Design the pinion at the heart of a servo's first compound gear. Heights are from its lower end, in mm.

- It turns on a fixed 1.5 mm hardened pin at up to 2,860 rpm, greased.
- A plastic wheel, 1 mm thick, will be moulded round its lower end and brings in 13 mN m at stall.
- It drives a steel wheel: 48 teeth, module 0.2, 20°, shift -0.6, centres 6.0, at heights 1.35 to 2.25. Ratio 4:1.
- Another gear on the same pin rests on its upper end, at 2.6.
- A larger wheel, 12.6 over its tips, turns 7.85 away with its lower face also at 2.6. This pinion can float up 0.15 and must not touch it.

The yearly quantity is 200,000.

At 2,860 rpm this part is a bearing as well as a gear, so I choose phosphor bronze running directly on the steel pin, with a 1.52 mm bore.

The 4:1 ratio asks for 12 teeth. A profile shift of +0.6 balances the wheel's -0.6 and lifts the roots, leaving 0.31 mm of metal over the bore. Without the shift there would be 0.19 mm.

The teeth run the full 2.6 mm, so the part is simply cut from drawn pinion rod, faced and reamed. The same teeth key the moulded wheel. The length needs a close limit, because it also sets the height of the gear that rests on top.

The tips measure 3.0 mm across, which passes the large wheel's tip circle by just 0.05 mm. I chamfer their upper ends by 0.4 mm, so about 0.2 mm stays clear when the pinion floats up.

The part in FreeCAD (millimetres):

```python
"""First pinion. Its teeth are chamfered at the top, so that they clear the larger wheel's when the pinion floats up."""

import math
import FreeCAD as App
import Part
from FreeCAD import Vector

DECK_Z = 18
RUN, END_FLOAT = 0.2, 0.15  # least gap between a wheel and what it passes, and each gear's axial play
GAP = RUN + END_FLOAT  # above a wheel, so that RUN is left when it floats up
STAGE_2 = (0.2, 12, 48, 0.6, -0.6, 0.02)  # bronze on steel
PRESSURE_ANGLE = 20
WHEEL_1_T = 1
WHEEL_2_T = 0.9
WHEEL_1_Z = DECK_Z + RUN
WHEEL_2_Z = WHEEL_1_Z + WHEEL_1_T + GAP
PINION_3_Z = WHEEL_2_Z + WHEEL_2_T + GAP
PINION_1_CHAMFER = 0.4  # on the upper ends of its teeth
RUNNING, BREAK = 0.02, 0.1  # play of the gears on their pins; edge break
MIDDLE_PIN_D = 1.5
MIDDLE_BORE = MIDDLE_PIN_D + RUNNING


def pinion_of(stage):
    return stage[0], stage[1], stage[3], stage[5]


def tip_d(gear):
    """Pinions are topped by a tenth of the module, which keeps a land on their teeth."""
    module, teeth, shift, _ = gear
    return round(module * (teeth + 2 + 2 * shift - 0.2 * (teeth < 17)), 2)


def polar(radius, angle):
    return Vector(radius * math.cos(angle), radius * math.sin(angle), 0)


def gear_outline(gear):
    """Involute teeth, the first on +X; each flank is an arc through three of its points."""
    module, teeth, shift, thinning = gear
    alpha = math.radians(PRESSURE_ANGLE)
    pitch = module * teeth / 2
    base, root, tip = pitch * math.cos(alpha), pitch - module * (1.25 - shift), tip_d(gear) / 2
    start = max(base, root)

    def half(radius):
        roll = math.acos(min(base / radius, 1))
        thickness = module * (math.pi / 2 + 2 * shift * math.tan(alpha)) - thinning
        return thickness / (2 * pitch) + math.tan(alpha) - alpha - math.tan(roll) + roll

    step = 2 * math.pi / teeth
    radii = (start, (start + tip) / 2, tip)
    edges = []
    for k in range(teeth):
        rising = [polar(r, k * step - half(r)) for r in radii]
        falling = [polar(r, k * step + half(r)) for r in reversed(radii)]
        if root < start:
            edges.append(Part.LineSegment(polar(root, k * step - half(start)), rising[0]).toShape())
        edges.append(Part.Arc(*rising).toShape())
        edges.append(Part.Arc(rising[-1], polar(tip, k * step), falling[0]).toShape())
        edges.append(Part.Arc(*falling).toShape())
        if root < start:
            edges.append(Part.LineSegment(falling[-1], polar(root, k * step + half(start))).toShape())
        edges.append(Part.Arc(*[polar(root, k * step + a) for a in (half(start), step / 2, step - half(start))]).toShape())
    return Part.Face(Part.Wire(edges))


def bore(d, length):
    """A through hole along +Z with both its edges broken."""
    lower = Part.makeCone(d / 2 + BREAK, d / 2, BREAK)
    middle = Part.makeCylinder(d / 2, length - 2 * BREAK, Vector(0, 0, BREAK))
    upper = Part.makeCone(d / 2, d / 2 + BREAK, BREAK, Vector(0, 0, length - BREAK))
    return middle.multiFuse([lower, upper])


gear = pinion_of(STAGE_2)
length, tip = PINION_3_Z - WHEEL_1_Z, tip_d(gear) / 2
pinion = gear_outline(gear).extrude(Vector(0, 0, length))

# 45 degree cone over the teeth, its seam turned into a tooth gap
top_radius = tip - PINION_1_CHAMFER
envelope = Part.makeCone(top_radius + length, top_radius, length)
envelope.rotate(Vector(0, 0, 0), Vector(0, 0, 1), 180 / gear[1])
pinion = pinion.common(envelope)
pinion = pinion.cut(bore(MIDDLE_BORE, length))

result = pinion.removeSplitter()
Part.show(result)
```
